- Keeps fingers and drips off a small belt drive on top of a laboratory pump.
- Datum: lead screw axis, and the inner face of the support that the cover is fixed to.
- Support: 8 thick, 55 wide, top at 11.5 up, its two upper corners chamfered 1.5. M3 threads in its rear side, 4 from the datum face, 3 and 11.5 down.
- Deck: 21 below the axis. Its rear edge, 29 behind the axis, is rounded to a radius of 3.
- Inside: a pulley 19 across, and a screw end that reaches 26 from the datum face. A bed, 55 wide, ends at 30.5.
- A separate flat plate will be welded on to close the outer end.
- It is lifted off upward to change the belt.
- Wiped with ethanol; no load but a hand leaning on it.
- 500 a year.

A hood that lifts off upward needs a top and two sides, and no floor. That is one strip of 1 mm 5052-H32, laser-cut and bent twice, with its outer end left open for the welded plate. Powder coat follows the welding.

- **Width:** 55.4 mm inside. The rear side lies flat on the support, where the screws pull it tight, and the front keeps 0.4 mm of play. With no play, coat and bend error would make it bind.
- **Height:** the sides come down to the deck's level, so drips run off outside. The rear one stands over the deck's rounded edge, 0.4 to 1.3 mm above it, with the bed close behind that gap. The top clears the support by 0.4 mm and the pulley by 2.4 mm.
- **Length 31 mm:** it overlaps the whole support and ends 0.5 mm beyond the bed, so the end plate passes down in front of it.
- **Fixing:** two 3.8 mm holes in the rear side only. The visible front stays plain, and two screws free the cover.
- **Bends:** 2 mm outside radius, so 1 mm inside, which clears the support's chamfered corners.

CAD program (FreeCAD, mm):

```python
"""Belt cover."""

import FreeCAD as App
import Part
from FreeCAD import Vector

WALL_T = 2.5
M3_LOOSE = 3.8
AXIS_RISE = 21
HALF = 27.5
SUPPORT_TOP = 11.5
RIGHT_T = 8
COVER_L = 33.5
COVER_T = 1
COVER_PLAY = 0.4
COVER_SCREWS = (-11.5, -3)


def cover_block(inset):
    """Block with rounded top edges; the inset narrows it and runs it out past the open sides."""
    top = SUPPORT_TOP + COVER_PLAY + COVER_T - inset
    bottom = -AXIS_RISE - inset
    block = Part.makeBox(
        COVER_L - WALL_T + 2 * inset,
        2 * (HALF + COVER_T) + COVER_PLAY - 2 * inset,
        top - bottom,
        Vector(-inset, -HALF - COVER_T - COVER_PLAY + inset, bottom),
    )
    top_edges = [e for e in block.Edges if e.BoundBox.XLength > 1 and e.CenterOfMass.z > top - 0.01]
    return block.makeFillet(2 * COVER_T - inset, top_edges)


cover = cover_block(0).cut(cover_block(COVER_T))
for z in COVER_SCREWS:
    hole = Part.makeCylinder(M3_LOOSE / 2, 2 * COVER_T, Vector(RIGHT_T / 2, HALF - COVER_T / 2, z), Vector(0, 1, 0))
    cover = cover.cut(hole)

result = cover
Part.show(result)
```
